A wooden drawer slides over the front rail of its opening, and something has to carry its sides there and keep them off the frame. Taking the corner between the rail's top and the opening's upright face as datum, the drawer side is 12 mm thick, its outer face is 3 mm away and its lower edge runs 2 mm up; the rail is 40 mm deep. One pad can see 440 N when a child leans on an open drawer, and drawers are pushed back in slightly low or askew. Left and right corners alike need them, 48,000 a year.

At 48,000 a year an injection-moulded part pays, and acetal slides well on waxed wood without oil. The base is 28 x 38 mm and 2 mm thick, to fill the height under the drawer side. A 2 mm upstand, 12 mm high in all, leaves about 0.9 mm beside the drawer.

Both ends of the base slope down 1.5 mm over 3 mm, and the upstand's ends are bevelled too, so a drawer that comes in low or askew is led on. Because both ends are the same, one mould serves left and right corners.

The countersunk screw sits 21 mm from the outer edge. Its 6 mm head then starts 3 mm inside the drawer side and can't scrape it. The upstand has 1° of draft, and the flat underside is the parting face.

CAD program (FreeCAD, mm):

```python
"""Wear pad. Ramped at both ends, so that one pad serves left and right."""

import math

import FreeCAD as App
import Part
from FreeCAD import Vector

THIN_SCREW_D, THIN_SCREW_CLEARANCE = 3, 3.2
PLAY = 0.5
PAD_W, PAD_L, PAD_T, PAD_H, PAD_SCREW_X, DRAFT = 28, 38, 2, 12, 21, 1
RAMP_L = 3

flat = PAD_L / 2 - RAMP_L

profile = Part.makePolygon([
    Vector(0, -PAD_L / 2, 0),
    Vector(0, PAD_L / 2, 0),
    Vector(0, PAD_L / 2, PLAY),
    Vector(0, flat, PAD_T),
    Vector(0, -flat, PAD_T),
    Vector(0, -PAD_L / 2, PLAY),
    Vector(0, -PAD_L / 2, 0),
])
pad = Part.Face(profile).extrude(Vector(PAD_W, 0, 0))

# keeps the box off the frame
base = [
    Vector(0, -flat, PAD_T),
    Vector(PAD_T / 2, -flat, PAD_T),
    Vector(PAD_T, -flat + RAMP_L, PAD_T),
    Vector(PAD_T, flat - RAMP_L, PAD_T),
    Vector(PAD_T / 2, flat, PAD_T),
    Vector(0, flat, PAD_T),
]

# the draft moves every side of the top inwards by the same amount
up = Vector(0, 0, 1)
height = PAD_H - PAD_T
inset = height * math.tan(math.radians(DRAFT))
count = len(base)
top = []
for i in range(count):
    n1 = up.cross(base[i] - base[i - 1]).normalize()
    n2 = up.cross(base[(i + 1) % count] - base[i]).normalize()
    top.append(base[i] + (n1 + n2) * (inset / (1 + n1.dot(n2))) + up * height)

outlines = [base[::-1], top]
for i in range(count):
    j = (i + 1) % count
    outlines.append([base[i], base[j], top[j], top[i]])
faces = [Part.Face(Part.makePolygon(points + points[:1])) for points in outlines]
upstand = Part.Solid(Part.Shell(faces))

screw = Part.makeCylinder(THIN_SCREW_CLEARANCE / 2, PAD_T, Vector(PAD_SCREW_X, 0, 0))
# 90 degree countersink, as deep as its radius
countersink = Part.makeCone(
    THIN_SCREW_D, 0, THIN_SCREW_D, Vector(PAD_SCREW_X, 0, PAD_T), Vector(0, 0, -1)
)

result = pad.fuse(upstand).cut(screw.fuse(countersink)).removeSplitter()
Part.show(result)
```
